At the top of each thigh of a bowing figure a hanger carries the trunk; it sits between two ears, and this is the rear one, which takes up to 1.4 kN up or down and never moves once bolted. Taking the hanger's M10 bolt as datum: the two thigh plates stand 70 mm apart and end 23 mm below it, with M6 screws from each side at 32 and 52 mm below, 6 mm in from the plates' rear edges; the hanger's face lies 12 mm ahead of the plates' rear edges; and an 8 mm pin 18 mm below must stick out forward, for the hanger to stand on during assembly. A cable duct needs M3 threads 42 mm below, 8 mm to either side, and a cable clip one 54 mm below and 11.5 mm to the right. Build 12 a year, for indoor use.

The ear fills the 12 mm between the plates' rear edge and the hanger. It is milled from 6061-T6 plate, because its thickness decides how well the hanger fits.

The foot is 69.95 mm wide, a close fit between the thigh plates, and the M6 screws thread into its edges. Above the plates it narrows to about 38 mm and rounds off over the bolt, with some 11 mm of metal round the 11 mm hole.

The rest pin is pressed into a reamed hole through the full 12 mm. It sticks out 43 mm, and halfway along, 27.5 mm from the hole's middle, 1.4 kN would press the hole's edge with 1400 / (8 x 12) x (1 + 6 x 27.5 / 12) = 215 MPa and bend the pin with 1400 x 21.5 / 50 = 600 MPa, too much for an unhardened one. So the M10 bolt must carry that load, and as it has 0.5 mm of play all round in its hole, it can do so only by clamping: tightened to 35 N m, of which its lock nut may take 10, it presses ear and hanger together with 25 / (0.2 x 0.01) = 12,500 N, which at a friction of 0.15 holds 1.9 kN. The pin carries only the trunk during assembly: less than 200 N, half the weight of the 40 kg figure, which makes 31 and 86 MPa. There are 8.5 mm between its hole and the bolt's.

The edges of the front face have a 0.5 mm chamfer, so that the hanger slides down past them without catching.

The model, in build123d:

```python
"""Hip ear. x points forward, y to the left and z up the leg from the ankle: the hanger's M10 bolt lies at y = 0, z = 795, and the thigh plates' rear edges at x = 19."""

import math
from collections import namedtuple
from build123d import *

X, Y, Z = Vector(1, 0, 0), Vector(0, 1, 0), Vector(0, 0, 1)
CUT = Mode.SUBTRACT
LEAD_IN = 0.5
SLIP = 0.05
SPLAY = 4
ROLL_Z = 795
POST = 40
KNEE_PLATE_T, THIGH_T = 15, 8
THIGH_IN = POST / 2 + KNEE_PLATE_T
THIGH_OUT = THIGH_IN + THIGH_T
THIGH_REAR = 19
THIGH_FRONT = 89
THIGH_TOP = 772
EAR_T = 12
EAR_FOOT = 735
EAR = [(THIGH_IN - SLIP / 2, EAR_FOOT, 1), (THIGH_IN - SLIP / 2, THIGH_TOP, 1), (19, 778, 6.5), (16, 812, 14)]
EYE = 14
SEAT_PLAY = 0.02
CLAMP_FOOT = 2
THIGH_CLAMP = Location(Plane((THIGH_REAR, -11.5, 741), x_dir=-Y, z_dir=-X))
Row = namedtuple("Row", "kind d length grip well seats nut scallop")
CAP, BUTTON, SUNK, TAPPING, DOWEL = "Cap screw", "Button screw", "Countersunk screw", "Tapping screw", "Dowel"  # a dowel slips through its grip and is pressed into what lies beyond
PITCH = {2.9: 1, 3: 0.5, 4: 0.7, 5: 0.8, 6: 1, 8: 1.25, 10: 1.5}
CLEARANCE = {2.9: 3.4, 3: 3.4, 4: 4.5, 5: 5.5, 6: 6.6, 8: 9, 10: 11}
COUNTERBORE = {2.9: 6.5, 3: 6.5, 4: 8, 5: 10, 6: 11}
PILOT_HOLE = 2.4
DEEP = 90


def row(kind, d, length, grip, way, points, well=0, both=False, nut=False, scallop=None):
    """Screws whose heads bear at the points and face that way; grip is what they clear before the thread; both repeats them across y = 0.
    scallop: beside a shell's wall, the direction in which boss and well run out through it."""
    seats = [(Vector(p), way) for p in points]
    seats += [(Vector(p.X, -p.Y, p.Z), Vector(w.X, -w.Y, w.Z)) for p, w in seats if both]
    return Row(kind, d, length, grip, well, [Location(Plane(p, x_dir=scallop and (math.copysign(scallop.X, p.X), math.copysign(scallop.Y, p.Y), scallop.Z), z_dir=w)) for p, w in seats], nut, bool(scallop))


def moved(screws, at):
    return screws._replace(seats=[at * seat for seat in screws.seats])


EAR_X, EAR_Z = (THIGH_REAR + EAR_T / 2, THIGH_FRONT - EAR_T / 2), (743, 763)
EAR_SCREWS = row(BUTTON, 6, 20, THIGH_T, Y, [(EAR_X[0], THIGH_OUT, z) for z in EAR_Z], both=True)
DUCT_SCREWS = row(BUTTON, 3, 12, 6, -X, [(THIGH_REAR - 6, 8, z) for z in (652, 753)], DEEP, both=True)
ROLL_BOLT = row(CAP, 10, 85, THIGH_FRONT - THIGH_REAR, X, [(THIGH_FRONT, 0, ROLL_Z)], nut=True)
REST_PIN = row(DOWEL, 8, 55, 55 - EAR_T, X, [(THIGH_REAR + 55, 0, ROLL_Z - (EYE + 8 / 2) / math.cos(math.radians(SPLAY)))])  # the hanger stands on it while the roll bolt goes in
CLAMP_SCREW = row(BUTTON, 3, 8, CLAMP_FOOT, Z, [(0, 0, CLAMP_FOOT)])


def side(y):
    """For sketches in x and z, extruded toward -y."""
    return Plane((0, y, 0), x_dir=X, z_dir=-Y)


def front(x):
    """For sketches in y and z, extruded toward +x."""
    return Plane((x, 0, 0), x_dir=Y, z_dir=X)


def outline(points):
    """A closed outline through the points; a third number rounds that corner."""
    ends, edges = [], []
    for before, here, after in zip(points[-1:] + points, points, points[1:] + points[:1]):
        p = Vector(here[:2])
        a, b = (Vector(before[:2]) - p).normalized(), (Vector(after[:2]) - p).normalized()
        if len(here) == 2:
            ends.append((p, p))
            continue
        half = math.radians(a.get_angle(b)) / 2
        ends.append((p + a * here[2] / math.tan(half), p + b * here[2] / math.tan(half)))
        edges.append(Edge.make_three_point_arc(ends[-1][0], p + (a + b).normalized() * (here[2] / math.sin(half) - here[2]), ends[-1][1]))
    edges += [Edge.make_line(a[1], b[0]) for a, b in zip(ends, ends[1:] + ends[:1])]
    face = Face(Wire(edges))
    return face if face.normal_at().Z > 0 else -face


def both_ways(points, axis):
    """Half an outline, completed by its mirror image in that coordinate."""
    return points + [tuple(-v if k == axis else v for k, v in enumerate(p)) for p in reversed(points)]


def turned(points):
    """Revolves (radius, z) about z; a third number chamfers that corner."""
    corners = []
    for before, here, after in zip(points[-1:] + points, points, points[1:] + points[:1]):
        p = Vector(here[:2])
        corners += [p] if len(here) == 2 else [p + (Vector(q[:2]) - p).normalized() * here[2] for q in (before, after)]
    return Solid.revolve(side(0) * Face(Wire.make_polygon(corners)), 360, Axis.Z)


def scallop(r, foot):
    """A round-nosed slot along z that is open toward +x."""
    return Solid.extrude(Pos(0, 0, foot) * Face(Wire([Edge.make_three_point_arc((0, r), (-r, 0), (0, -r)), *Wire.make_polygon([(0, -r), (20, -r), (20, r), (0, r)], close=False).edges()])), Z * (DEEP - foot))


def holes(*rows):
    """Cuts the rows' counterbores, clearance holes and threads from the piece in hand."""
    tools = []
    for r in rows:
        if r.kind == DOWEL:
            loose, top, floor = (r.d + SEAT_PLAY) / 2, r.well + 1, -r.length - 1
            tools += [turned([(0, top), (loose, top), (loose, -r.grip), (r.d / 2, -r.grip), (r.d / 2, floor), (0, floor - 0.3 * r.d)]).moved(seat) for seat in r.seats]
            continue
        clear, pitch, tip = CLEARANCE[r.d] / 2, PITCH[r.d], -r.length - 2 * PITCH[r.d]
        if r.kind == SUNK:
            steps = [(1.12 * r.d + 0.8, 0.8), (clear, clear - 1.12 * r.d)]
        else:
            steps = [(COUNTERBORE[r.d] / 2, r.well), (COUNTERBORE[r.d] / 2, 0), (clear, 0)] if r.well and not r.scallop else [(clear, 0.5)]
        steps.append((clear, -r.grip))
        if r.kind == TAPPING:
            steps += [(PILOT_HOLE / 2, -r.grip), (PILOT_HOLE / 2, tip)]
        elif not r.nut:
            steps += [(r.d / 2, -r.grip), (r.d / 2, tip), ((r.d - pitch) / 2, tip), ((r.d - pitch) / 2, tip - 2 * pitch)]
        tool = turned([(0, steps[0][1]), *steps, (0, steps[-1][1])])
        tool = tool.moved(Rot(0, 0, 37)) + scallop(COUNTERBORE[r.d] / 2, 0) if r.scallop else tool.moved(Rot(0, 0, 37))
        tools += [tool.moved(seat) for seat in r.seats]
    add(tools, mode=CUT)


def hip_ear(back, way, *rows):
    with BuildPart() as part:
        with BuildSketch(front(back)):
            add(outline(both_ways(EAR, 0)))
        extrude(amount=way * EAR_T)
        chamfer(faces().sort_by(Axis.X)[::way][-1].edges(), LEAD_IN)
        holes(ROLL_BOLT, *rows)
    return part.part


result = hip_ear(THIGH_REAR, 1, EAR_SCREWS, REST_PIN, DUCT_SCREWS, moved(CLAMP_SCREW, THIGH_CLAMP))
```
